This piece makes a toy robot's feet shuffle: a micro servo turns it, and it pushes one foot forward while it pulls the other back, 4 mm each way, once or twice a second.

Heights are from the top end of the servo's spline, on its axis.
- Spline: 3.9 across, 15 teeth, 2.6 long, above a round tower of 8. It takes a 1.7 x 4 screw from above, with a head 1.4 high.
- Feet: each has an acetal plate from 6.8 to 9.2 below the datum, with a slot 3.2 wide and 4.5 long overall. The slots lie crosswise, centred 10.65 either side of the axis. 1 mm is free under the plates.
- A circuit board passes 2.8 above the datum.

The servo stalls at 50 mN m, and one foot may take all of it. We build 100,000 a year.

A pin in each slot turns the servo's swing into two opposite strides. At 11 mm from the axis a stride of 4 needs 21 degrees, and the pin then lies 10.25 out, still inside the slot.

I mould it in nylon, which is tough at the spline and runs well on the acetal plates. The beam is 6 wide and 2.4 thick, with its top 1 mm above the spline. The screw's head then stays 0.4 under the board.

The 3 mm pins hang on shoulders of 4.8 that end 0.4 above the plates. At stall one pin takes 50 / 11 = 4.5 N. With a lever of 6.6 to the beam the cored shoulder sees about 3 MPa. The shoulders are cored from above with 2 mm holes, 5.8 deep, against sinks. The hub takes in 2.4 mm of the spline, and the pins' tips are chamfered to find their slots.

The part in CadQuery (millimetres):

```python
"""Stride rocker. The servo's horn, about its axis; z is the height above the ground, and the brief's datum, the spline's top end, is z = 58.5. Its pins hang in the slots of the feet's plates."""

import math
import cadquery as cq

RIB_DRAFT = 0.6
LEAD_IN = 0.4
SPLINE_D, SPLINE_TEETH, SPLINE_TOP, HORN_SCREW = 3.9, 15, 58.5, (1.7, 4, 3.2, 1.41)  # the screw and its head
ROCKER_ARM, ROCKER_PIN_D, ROCKER_SHOULDER_D, ROCKER_BEAM, ROCKER_HUB, ROCKER_TOP = 11, 3, 4.8, (6, 2.4), (7, 3.4), SPLINE_TOP + 1
CASE_T = 1.4
ROOF_Z = 22.9
MOTOR = (15.1, 20.1, 25)
MOTOR_Z = ROOF_Z + CASE_T
HIP_Z = MOTOR_Z + MOTOR[2]
HIP_T = 2.4


def slope(degrees):
    return math.tan(math.radians(degrees))


def post(x, z, d, length):
    """A boss, d across at its tip, which widens with draft upwards."""
    return cq.Workplane(obj=cq.Solid.makeCone(d / 2, d / 2 + length * slope(RIB_DRAFT), length, cq.Vector(x, 0, z)))


def bore(x, z, d, depth):
    """A blind hole, d across at its mouth, which narrows with draft."""
    return cq.Workplane(obj=cq.Solid.makeCone(d / 2, d / 2 - depth * slope(RIB_DRAFT), depth, cq.Vector(x, 0, z), cq.Vector(0, 0, -1)))


def funnel(z, d, size=LEAD_IN):
    """The lead-in of a hole of that diameter."""
    return cq.Workplane(obj=cq.Solid.makeCone(d / 2 + size, d / 2 - 0.1, size + 0.1, cq.Vector(0, 0, z)))


def spline(more=0.0):
    """The outline of the servo's output spline, 3.9 with 15 teeth."""
    radii = (SPLINE_D / 2 + more, SPLINE_D / 2 + more - 0.25)
    angles = [math.pi * k / SPLINE_TEETH for k in range(2 * SPLINE_TEETH)]
    return [(radii[k % 2] * math.cos(a), radii[k % 2] * math.sin(a)) for k, a in enumerate(angles)]


shoulder, hub = HIP_Z + HIP_T + 0.4, ROCKER_TOP - ROCKER_HUB[1]
rocker = (
    cq.Workplane("XY", origin=(0, 0, ROCKER_TOP))
    .slot2D(2 * ROCKER_ARM + ROCKER_BEAM[0], ROCKER_BEAM[0])
    .extrude(-ROCKER_BEAM[1])
    .union(post(0, hub, *ROCKER_HUB))
)
for x in (-ROCKER_ARM, ROCKER_ARM):
    pin = cq.Workplane("XY", origin=(x, 0, HIP_Z - 0.1)).circle(ROCKER_PIN_D / 2).extrude(HIP_T + 1)
    rocker = (
        rocker.union(post(x, shoulder, ROCKER_SHOULDER_D, ROCKER_TOP - shoulder - 1))
        .union(pin)
        .cut(bore(x, ROCKER_TOP, 2, 5.8))
    )
rocker = rocker.faces("<Z").edges().chamfer(LEAD_IN)

socket = cq.Workplane("XY", origin=(0, 0, hub)).polyline(spline(0.02)).close().extrude(SPLINE_TOP - hub)
screw_hole = cq.Workplane("XY", origin=(0, 0, ROCKER_TOP)).circle((HORN_SCREW[0] + 0.2) / 2).extrude(-2)
rocker = rocker.cut(socket).cut(funnel(hub, SPLINE_D - 0.4)).cut(screw_hole)

result = rocker
```
